- Strengthens the middle of a drone wing's main spar, where bolt holes weaken it.
- Datum: the spar's centre, on the aircraft's centre line; y along the span.
- Spar: square tube in 6061-T6, 30 x 30 x 2, so 26 mm inside, with square corners.
- At y = ±60 it is bolted to the fuselage. Its top wall has 6.6 mm holes and its bottom wall 9.5 mm ones; a 9 mm sleeve crosses the inside, up to the top wall.
- At y = 0 two M5 bolts hold the parachute's clevis on the rear wall. They enter through the front wall, 6 mm above and below the middle. Their 8.5 mm heads bear on the inside of the rear wall.
- Bending at y = ±60: 470 N·m at 4 g.
- The spar is open at both ends until the wing is built.
- One per aircraft, 30 a year.

With its holes the bare spar has a section modulus of about 1500 mm³, and 470 N·m gives 310 MPa. 6061-T6 yields at about 240, so the spar needs more metal there and only there.

A second tube inside adds it without changing anything outside. Stock of 26 x 26 x 1.5 has the spar's own inside size, so its four faces are skimmed to 25.7 mm. That leaves 0.15 mm of glue on each side and a 1.35 mm wall. Together the tubes see about 220 MPa.

It is 300 mm long, which gives 90 mm of bond beyond each bolt. The doubler takes about 29 % of the moment, some 5.5 kN in its top and bottom walls, so the glue there carries about 2.4 MPa.

All eight holes are 9.5 mm. At y = ±60 they pass the sleeves. At the centre they pass the bolt heads, which then bear on the spar itself and not on the glued tube.

The part in CadQuery (millimetres):

```python
"""Spar doubler. Bonded in the middle of the main spar, across the wing bolts; its holes pass their sleeves and the heads of the clevis's bolts."""

import cadquery as cq

BOND = 0.15
CLEVIS_BOLT = 6
# its tube, before the faces are skimmed by a glue line
DOUBLER_WIDE = 26
DOUBLER_HIGH = 26
DOUBLER_WALL = 1.5
DOUBLER_REACH = 150
WING_BOLT_Y = 60
ACCESS_D = 9.5
SIDES = (1, -1)  # port, starboard

wing_bolt_holes = (
    cq.Workplane("XY")
    .pushPoints([(0, s * WING_BOLT_Y) for s in SIDES])
    .circle(ACCESS_D / 2)
    .extrude(DOUBLER_HIGH / 2, both=True)
)
clevis_bolt_holes = (
    cq.Workplane("YZ")
    .pushPoints([(0, s * CLEVIS_BOLT) for s in SIDES])
    .circle(ACCESS_D / 2)
    .extrude(DOUBLER_WIDE / 2, both=True)
)

result = (
    cq.Workplane("XZ")
    .rect(DOUBLER_WIDE - 2 * BOND, DOUBLER_HIGH - 2 * BOND)
    .rect(DOUBLER_WIDE - 2 * DOUBLER_WALL, DOUBLER_HIGH - 2 * DOUBLER_WALL)
    .extrude(DOUBLER_REACH, both=True)
    .cut(wing_bolt_holes)
    .cut(clevis_bolt_holes)
)
```
